A 74 mm hand hole in the top of a robot's base needs a removable lid that keeps out splashing water, with a rubber gasket under it. Seen from above, in mm from the robot's swivel axis (x ahead, y to the left), the hole's centre is (−384, −183).

The flat casting round it ends at x −438, x −312 and y −235. A raised stop abutment stands beyond the line from (−407, −106) to (−316, −164) and must stay clear. The casting can be machined and tapped wherever the lid needs it. Nothing loads the lid but its gasket and the odd tool laid on it. We build 300 robots a year.

A flat lid is enough here, so it is laser-cut from 3 mm S235 and painted, with no bends.

The outline starts as a square of 116 mm. Its corner toward the abutment is cut off along a slant, which leaves more than 5 mm of air there. Even at that slant the lid overlaps the hole by 9 mm, so the gasket has a closed band all round. The other corners keep 4 mm or more from the edges of the flat.

Four M5 screws in 5.5 mm holes press it down. They sit in the corners, outside the hole: three near the square ones, and the fourth in the narrow end beside the slant. The corners are rounded to 10 mm so that nobody catches a sleeve on them.

The part in CadQuery (millimetres):

```python
"""Box cover."""

import cadquery as cq

CLEARANCE = 5.5  # for M5 cap screws
GASKET_SQUEEZED = 1.25
BOX_TOP = 206
BOX_COVER = [(-434, -230), (-318, -230), (-318, -170), (-406, -114), (-434, -114)]  # one corner makes way for the swivel stop
BOX_COVER_RADIUS = 10
BOX_COVER_SEAT = BOX_TOP + 1
BOX_COVER_SHEET = 3
BOX_COVER_SCREWS = [(-424, -220), (-328, -220), (-328, -177), (-424, -124)]

cover = (
    cq.Workplane("XY", origin=(0, 0, BOX_COVER_SEAT + GASKET_SQUEEZED))
    .polyline(BOX_COVER)
    .close()
    .extrude(BOX_COVER_SHEET)
    .edges("|Z")
    .fillet(BOX_COVER_RADIUS)
    .faces(">Z")
    .workplane(origin=(0, 0, 0))
    .pushPoints(BOX_COVER_SCREWS)
    .hole(CLEARANCE)
)

result = cover
```
